- Covers the rear of a 24 kV connector, keeps flood water out and earths a brass test electrode. The crew pulls it off to test the line and presses it back by hand.
- Datum: the connector's rear end face, z = 0, outward.
- Crossbar: 76 mm across, edge tapered. The connector's leg is in the way from z = -25.
- Epoxy plug in its end: rises from 71 mm across at z = -0.5 to a 30 mm boss at z = 2.5.
- Electrode: round, 23 mm, from z = 2.5 to 8.5; then a hexagon, 24 mm across flats, to z = 16.
- Room: up to z = 40. The next phase's cap is on an axis 120 mm away.
- Trapped air must be able to escape during fitting.
- Yearly: 30,000.

Conductive EPDM seals, stretches and carries the electrode's leakage to the earthed crossbar. The cap is pressed in a tool that parts at the rim, through the pulling eye.

The skirt reaches z = -18 and is 82 mm outside with a 77 mm bore. Two lips of 75 mm inside it grip the 76 mm crossbar, so it goes on by hand and still seals twice. A shoulder at z = 0 stops it.

The hub's pocket is 26 mm across and is stretched by the hexagon's 27.7 mm corners, which earths the electrode. In front of it a 23.5 mm lip snaps in behind the corners. Its 45° slope lets it come off again. There is 1.5 mm of free depth past the hexagon, so the pocket's floor doesn't hold the cap off its shoulder.

A tab, 20 mm wide and 3 mm thick, stands out from the rim with an 11 mm hole. Lifting it lets air past the lips. It reaches 62 mm from the axis, 17 mm clear of the next cap's skirt. Two eyes that face each other would overlap by 4 mm, so the crew presses all caps on with their eyes pointing the same way.

The model, in build123d:

```python
"""Rear cap. Two lips in its skirt seal on the crossbar; the eye lifts them to let air out or to peel it off. Its hub grips the corners
of the electrode's hexagon, which earths it, and catches behind them with a lip that slopes both ways. Drawn along z, outward, with the
connector's rear end face at z = 66 (REAR_X)."""

from build123d import *

BAR_D = 76
REAR_X = 66
WALL = 2.5
BAR_BORE = BAR_D - 2 * WALL
BOSS_X = 68.5
HEX_X = 74.5
HEAD_HEX_L = 7.5
CAP_D, CAP_RIM_X, CAP_SKIRT_L = 82, 48, 20
HUB_D, CAP_POCKET_D, CATCH_D, OVERTRAVEL, CAP_BORE, SEAL_D = 31, 26, 23.5, 1.5, BAR_D + 1, BAR_D - 1
PULL_AT, PULL_W, PULL_T, PULL_HOLE = 52, 20, 3, 11  # the pulling eye, toward +y
CAP_END_X = HEX_X + HEAD_HEX_L + OVERTRAVEL + 2


def profile(*corners):
    """A closed outline through corners (u, v), or (u, v, radius) where it is rounded."""
    with BuildSketch() as outline:
        Polygon(*[c[:2] for c in corners], align=None)
        for u, v, radius in (c for c in corners if len(c) == 3):
            fillet(outline.vertices().sort_by_distance((u, v, 0))[0], radius)
    return outline.sketch


def revolved(axis, *corners):
    """The profile, drawn in the XZ plane, turned about an axis."""
    with BuildPart() as body:
        with BuildSketch(Plane.XZ):
            add(profile(*corners))
        revolve(axis=axis)
    return body.part


out, bore, pocket, catch = CAP_D / 2, CAP_BORE / 2, CAP_POCKET_D / 2, CATCH_D / 2
face, crest, floor = BOSS_X + OVERTRAVEL, HEX_X - (pocket - catch), HEX_X + HEAD_HEX_L + OVERTRAVEL
lips = [corner for x in (CAP_RIM_X + 4, CAP_RIM_X + 10) for corner in ((bore, x - 2.5), (SEAL_D / 2, x - 0.5), (SEAL_D / 2, x + 0.5), (bore, x + 2.5))]
with BuildPart() as cap:
    with BuildSketch(Plane.XY.offset(CAP_RIM_X)):
        SlotCenterPoint((0, PULL_AT / 2), (0, PULL_AT), PULL_W)
        Circle(bore + 1, mode=Mode.SUBTRACT)
        with Locations((0, PULL_AT)):
            Circle(PULL_HOLE / 2, mode=Mode.SUBTRACT)
    extrude(amount=PULL_T)
    add(revolved(Axis.Z, (0, CAP_END_X), (HUB_D / 2, CAP_END_X, 3), (HUB_D / 2 + 0.5, face + 3, 2), (out, CAP_RIM_X + CAP_SKIRT_L, 2),
                 (out, CAP_RIM_X, 0.8), (bore, CAP_RIM_X), *lips, (bore, REAR_X, 1), (BAR_BORE / 2, REAR_X), (pocket + 1.5, face, 2),
                 (catch, crest, 1), (pocket, HEX_X), (pocket, floor, 0.8), (0, floor)))

result = cap.part
```
